This beam is the moving arm of a placement machine. It spans two saddles and carries an 8 kg carriage on its front.

Datum: midway between the saddles, on their tops, in the plane on which the carriage's rails are mounted. Left and right are as seen from behind. The two rails are 15 mm wide and 810 mm long, at heights of 12 and 108 mm. A ball screw runs between them, 60 mm up and 6 mm in front of the plane. Its brackets are 64 mm wide, with their feet 32 mm behind the screw's axis.

The rails are centred and take M4 screws every 60 mm, the last ones 390 mm out. The screw's motor bracket takes M5 screws 436 and 462 mm out on the right, 36 and 84 mm up; its end support takes two, 289 mm out on the left, 38 and 82 mm up. Behind the screw sit two limit switches, each on an M3 screw 60 mm up, 358 mm out on the right and 268 mm on the left; their leads pass through to the back. There a cable tray hangs on M4 screws 115 and 345 mm out on both sides, 6 mm up. A chain bracket stands on top, on M5 screws 490 mm out on the right, 20 and 50 mm back.

Each saddle, centred 480 mm out, has M8 threads 400 and 506 mm out, 37 and 59 mm back, and 8 mm dowels 418 and 488 mm out, 48 mm back. The drive nut takes M8 screws at the right end, 538 and 594 mm out, 48 mm back. It pushes the arm with up to 2 kN. 240 a year.

Every kilogram here is accelerated, so the beam is 6061, milled from bar: 1,123 mm long, 120 mm high and 70 mm deep. Solid it would weigh 25 kg. Six pockets from behind, 30 mm deep with 10 mm ribs between them, and the screw's channel in front bring it to about 14.5 kg. The carriage still bends it by only 3 µm across 960 mm.

The channel is 26 mm deep, which puts the screw 6 mm in front of the face. Its lower wall locates the brackets. A 3 mm rib, 81 mm high, gives both rails a flank to bear on, so they come out parallel from one set-up; the rail face is cut last.

The M8 heads are sunk 47 mm from the top. One dowel hole is round and three are slots, which hold the beam square but leave its length free until it is bolted.

The part in CadQuery (millimetres):

```python
"""X beam.

The origin is at mid-height, 60 mm above the brief's datum. The beam's front, with the rails, looks toward +y,
which is called BACK here; the drive nut's end is at +x.
"""

import cadquery as cq

SIDES = (-1, 1)


def span(middle, size):
    return middle - size / 2, middle + size / 2


def row(pitch, count):
    return [(k - (count - 1) / 2) * pitch for k in range(count)]


PITCH = {3: 0.5, 4: 0.7, 5: 0.8, 6: 1, 8: 1.25, 10: 1.5, 12: 1.75, 16: 2}
CLEAR = {3: 3.4, 4: 4.5, 5: 5.5, 6: 6.6, 8: 9, 12: 13.5}
COUNTERBORE = {3: 6.5, 4: 8, 5: 10, 6: 11, 8: 14, 12: 20}
LEAD_IN = 0.5
SLIP = 0.03
RAIL_15 = dict(wide=15, pitch=60)
TRIP = 3  # past its range an axis trips a limit switch
X_DRIVE = dict(thread=690, pair=(12, 28, 16), free=(10, 26, 8), end=(10, 15), shaft=(14, 30), height=32, wide=64,
               motor_wall=10, base=(5, 48), housing=(56, 40, 21, 22), support=(64, 19, 44))
HOUSING_SCREWS_Z = 25
Y_RAIL_X = 480
Y_SCREW_X, Y_HOUSING_SCREWS = 566, 56
SADDLE_X = (-65, 38)
SADDLE_Y = -48
BEAM_BOLTS, SADDLE_DOWELS = [(x, y) for x in (-80, 26) for y in span(0, 22)], (-62, 8)  # wide apart, for the beam is pushed at one end
BEAM_X, BEAM_DEEP, BEAM_HIGH, BEAM_RIB = (-Y_RAIL_X - SADDLE_X[1], 605), 70, 120, 3
BEAM_CHANNEL = ((-X_DRIVE["wide"] / 2, X_DRIVE["wide"] / 2 + 2), 26)
BEAM_POCKET = (120, 96, 30)
X_RAIL_Z, X_RAIL_L, X_SCREW_X = 48, 810, 405
X_TRAVEL = 275
X_TRAY_SCREWS = [(x, -54) for x in row(230, 4)]
RISER_SCREWS = [(490, y) for y in (-50, -20)]
NUT_HOUSING_X = 40
SADDLE_BOLTS = [(s * (Y_RAIL_X + x), SADDLE_Y + y) for s in SIDES for x, y in BEAM_BOLTS]
NUT_BOLTS = [(x, SADDLE_Y) for x in span(Y_SCREW_X, Y_HOUSING_SCREWS)]
BEAM_DOWELS = [(s * (Y_RAIL_X + x), 0) for s in SIDES for x in SADDLE_DOWELS]
BOLT_SINK = 47

# The faces that get holes; points on BACK and CHANNEL are (z, x)
BACK = cq.Workplane("ZX")
CHANNEL = cq.Workplane("ZX", origin=(0, -BEAM_CHANNEL[1], 0))
FRONT = cq.Workplane("XZ", origin=(0, -BEAM_DEEP, 0))
UP = cq.Workplane("XY", origin=(0, 0, BEAM_HIGH / 2))
DOWN = cq.Workplane(cq.Plane((0, SADDLE_Y, -BEAM_HIGH / 2), (1, 0, 0), (0, 0, -1)))


def drill(body, face, points, d, depth):
    return body.copyWorkplane(face).pushPoints(points).hole(d, depth)


def tap(body, face, points, m, depth):
    """Blind threads, drilled three pitches deeper."""
    body = drill(body, face, points, m, depth)
    return drill(body, face, points, round(m - PITCH[m], 1), depth + 3 * PITCH[m])


def rail_holes(r, length):
    return row(r["pitch"], int((length - r["wide"]) // r["pitch"]) + 1)


def x_nut(x):
    return X_SCREW_X - x - NUT_HOUSING_X - HOUSING_SCREWS_Z


# Places along the screw, measured from its motor end toward -x
bearing_wall = -X_DRIVE["pair"][2] - 6
journal_end = -X_DRIVE["pair"][2] - 13
motor_face = journal_end - X_DRIVE["end"][1] - 2 - X_DRIVE["shaft"][1]
bracket_holes = [(z, X_SCREW_X - along) for z in span(0, X_DRIVE["base"][1])
                 for along in (bearing_wall - 9, motor_face + X_DRIVE["motor_wall"] + 9)]
support_holes = [(z, X_SCREW_X - X_DRIVE["thread"] - X_DRIVE["free"][2] / 2) for z in span(0, X_DRIVE["support"][2])]

# Limit switches behind the screw, each with its sensing spot, 15 from its hole, just past one end of the nut housing's way
near = x_nut(X_TRAVEL) - TRIP - 15
far = x_nut(-X_TRAVEL) + X_DRIVE["housing"][1] + TRIP + 15
X_SWITCHES = [(0, X_SCREW_X - near), (0, X_SCREW_X - far)]
SWITCH_LEADS = [(18, X_SCREW_X - near + 5), (18, X_SCREW_X - far - 5)]

rib_z = X_RAIL_Z - RAIL_15["wide"] / 2
(channel_low, channel_high), channel_deep = BEAM_CHANNEL
beam = (
    cq.Workplane("YZ", origin=(BEAM_X[0], 0, 0))
    .polyline([
        (-BEAM_DEEP, -BEAM_HIGH / 2),
        (0, -BEAM_HIGH / 2),
        (0, -rib_z),
        (BEAM_RIB, -rib_z),
        (BEAM_RIB, channel_low),
        (-channel_deep, channel_low),
        (-channel_deep, channel_high),
        (BEAM_RIB, channel_high),
        (BEAM_RIB, rib_z),
        (0, rib_z),
        (0, BEAM_HIGH / 2),
        (-BEAM_DEEP, BEAM_HIGH / 2),
    ])
    .close()
    .extrude(BEAM_X[1] - BEAM_X[0])
)
pockets = (
    cq.Workplane("XZ", origin=(0, -BEAM_DEEP, 0))
    .rarray(130, 1, 6, 1)
    .rect(BEAM_POCKET[0], BEAM_POCKET[1])
    .extrude(-BEAM_POCKET[2])
    .edges("|Y")
    .fillet(12)
)
beam = beam.cut(pockets)

beam = tap(beam, BACK, [(s * X_RAIL_Z, x) for s in SIDES for x in rail_holes(RAIL_15, X_RAIL_L)], 4, 9)
beam = tap(beam, CHANNEL, bracket_holes + support_holes, 5, 9)
beam = tap(beam, CHANNEL, X_SWITCHES, 3, 7)
beam = drill(beam, CHANNEL, SWITCH_LEADS, 9, BEAM_DEEP)
beam = tap(beam, FRONT, X_TRAY_SCREWS, 4, 10)
beam = (
    beam.copyWorkplane(UP)
    .pushPoints(SADDLE_BOLTS + NUT_BOLTS)
    .cboreHole(CLEAR[8], COUNTERBORE[8], BOLT_SINK, BEAM_HIGH)
)
beam = tap(beam, UP, RISER_SCREWS, 5, 11)

# One reamed bore with a lead-in; the other dowels get slots, close across, free toward the first
beam = (
    beam.copyWorkplane(DOWN)
    .pushPoints(BEAM_DOWELS[-1:])
    .cskHole(8 + SLIP, 8 + SLIP + 2 * LEAD_IN, 90, 14)
)
beam = (
    beam.copyWorkplane(DOWN)
    .pushPoints(BEAM_DOWELS[:-1])
    .slot2D(8 + 2, 8 + SLIP)
    .cutBlind(-14)
)

result = beam
```
